A 16-tooth pinion of module 1.25, 20 degrees and profile shift +0.25 drives three of these at once in a robot reducer, each 52.5 mm from its axis and 4.25 times slower. Each is pressed on a crank end with a 14-tooth spline of module 1.25 and 25 degrees, 19 mm across, between circlips 7 mm apart; from the lower circlip's upper face, the pocket floor is 1.5 mm down, the room above ends at 11.5 mm, the pocket is 90 mm across, and the next gear's axis is 90.9 mm away. The tooth force is 380 N at rated load and 1,900 N in an emergency, teeth and spline must be in the same phase on all 15,000 made a year, and the gear must come off for service.

The ratio fixes 16 × 4.25 = 68 teeth, and a shift of −0.25 keeps the centre distance at 52.5 mm. The tips are then 86.9 mm across, which leaves 1.6 mm to the pocket wall and 4 mm to the next gear.

16MnCr5 gives hard flanks. The blank is turned, drilled, broached and hobbed, then case-hardened and ground on both faces. The rim is 10 mm wide, for a plain tooth load of 380 / (10 × 1.25) = 30 MPa before the form factor, and about 150 MPa in an emergency. The hub has only 7 mm between circlips, so a dish 39 mm across and 3 mm deep sinks the upper circlip below the rim.

Two reamed 6 mm holes clock both broach and hob, so every gear has the same phase between spline and teeth. They hold the gear again while it is pressed on. Two M8 threads on the same 53 mm circle take a puller. A short lead at the lower end of the bore guides the spline in.

CAD program (CadQuery, mm):

```python
"""Spur gear."""

from math import acos, cos, degrees, radians, sin, tan
import cadquery as cq

MOUTH = 0.5
MODULE = 1.25
GEAR_TEETH = 68
SPLINE_TEETH = 14
SHIFT = 0.25
BACKLASH = 0.07
GEAR = (GEAR_TEETH, -SHIFT, 20, BACKLASH)
HUB_SPLINE = (SPLINE_TEETH, -0.1, 25, 0)
GEAR_D = MODULE * (GEAR_TEETH + 2 - 2 * SHIFT)
GEAR_W = 10
DISH_D = 39
HUB_TOP = 7
GEAR_HOLE_R, PULLER_THREAD, TIMING_HOLE = 26.5, 8, 6  # the timing holes are reamed: they clock the gear for broach, hob and press
SPLINE_BORE, SPLINE_ROOT, SPLINE_LEAD = 16, 19.4, 0.4
GEAR_OUTLINE = [
    (0, SPLINE_LEAD, 0), (SPLINE_BORE - 1, SPLINE_LEAD, 0), (SPLINE_ROOT + 0.2, 0, 0), (GEAR_D, 0, 0.3), (GEAR_D, GEAR_W, 0.3),
    (DISH_D, GEAR_W, 0), (DISH_D - 2 * (GEAR_W - HUB_TOP), HUB_TOP, 0), (0, HUB_TOP, 0)]


def polar(r, angle):
    return r * cos(radians(angle)), r * sin(radians(angle))


PULLERS_AT = [polar(GEAR_HOLE_R, a) for a in (0, 180)]
TIMING_AT = [polar(GEAR_HOLE_R, a) for a in (90, 270)]


def chamfered(outline):
    """The outline's points as (radius, height), with its chamfers cut."""
    corners, points = [cq.Vector(d / 2, z) for d, z, _ in outline], []
    for k, (corner, (*_, size)) in enumerate(zip(corners, outline)):
        neighbours = corners[k - 1], corners[(k + 1) % len(corners)]
        points += [corner + (n - corner).normalized() * size for n in neighbours] if size else [corner]
    return [(p.x, p.y) for p in points]


def root_radius(gear):
    teeth, shift, *_ = gear
    return MODULE * (teeth / 2 + shift - 1.25)


def base_radius(gear):
    teeth, _, angle, _ = gear
    return MODULE * teeth / 2 * cos(radians(angle))


def flank(gear, radii):
    """Points on the involute flank, on the -y side of the gap that lies on +x."""
    teeth, shift, angle, thinning = gear[0], gear[1], radians(gear[2]), gear[3]
    half_gap = 90 / teeth - degrees((2 * shift * tan(angle) - thinning / MODULE) / teeth)
    roll = [acos(min(1, base_radius(gear) / r)) for r in radii]
    return [polar(r, -half_gap - degrees(tan(a) - a - tan(angle) + angle)) for r, a in zip(radii, roll)]


def tooth_gap(gear, tip_d):
    """One gap between two teeth, on +x."""
    start, end = root_radius(gear), tip_d / 2 + 0.2
    low = flank(gear, [start, (start + end) / 2, end])
    high = [(x, -y) for x, y in low]
    return (
        cq.Workplane("XY")
        .moveTo(*low[0])
        .threePointArc(low[1], low[2])
        .lineTo(*high[2])
        .threePointArc(high[1], high[0])
        .close()
        .val()
    )


def spline_bore():
    """Corners of the broached spline, whose teeth fill the crank's gaps."""
    low = flank(HUB_SPLINE, [SPLINE_BORE / 2 + k * (SPLINE_ROOT - SPLINE_BORE) / 8 for k in range(5)])
    tooth = [complex(x, y) for x, y in low[::-1]] + [complex(x, -y) for x, y in low]
    turned = [p * complex(*polar(1, k * 360 / SPLINE_TEETH)) for k in range(SPLINE_TEETH) for p in tooth]
    return [(p.real, p.imag) for p in turned]


gear = cq.Workplane("XZ").polyline(chamfered(GEAR_OUTLINE)).close().revolve(360, (0, 0, 0), (0, 1, 0))

# each new pair of holes is the smallest so far, so its mouths are the smallest circles
for d, places in (PULLER_THREAD, PULLERS_AT), (TIMING_HOLE, TIMING_AT):
    gear = (
        gear.faces(">Z").workplane(origin=(0, 0, GEAR_W))
        .pushPoints(places)
        .hole(d)
        .edges(cq.selectors.RadiusNthSelector(0))
        .chamfer(MOUTH)
    )

gap = tooth_gap(GEAR, GEAR_D)
gaps = (
    cq.Workplane("XY")
    .polarArray(0, 0, 360, GEAR_TEETH)
    .eachpoint(lambda loc: gap.moved(loc))
    .extrude(GEAR_W)
)
bore = cq.Workplane("XY").polyline(spline_bore()).close().extrude(GEAR_W)

result = gear.cut(gaps).cut(bore)
```
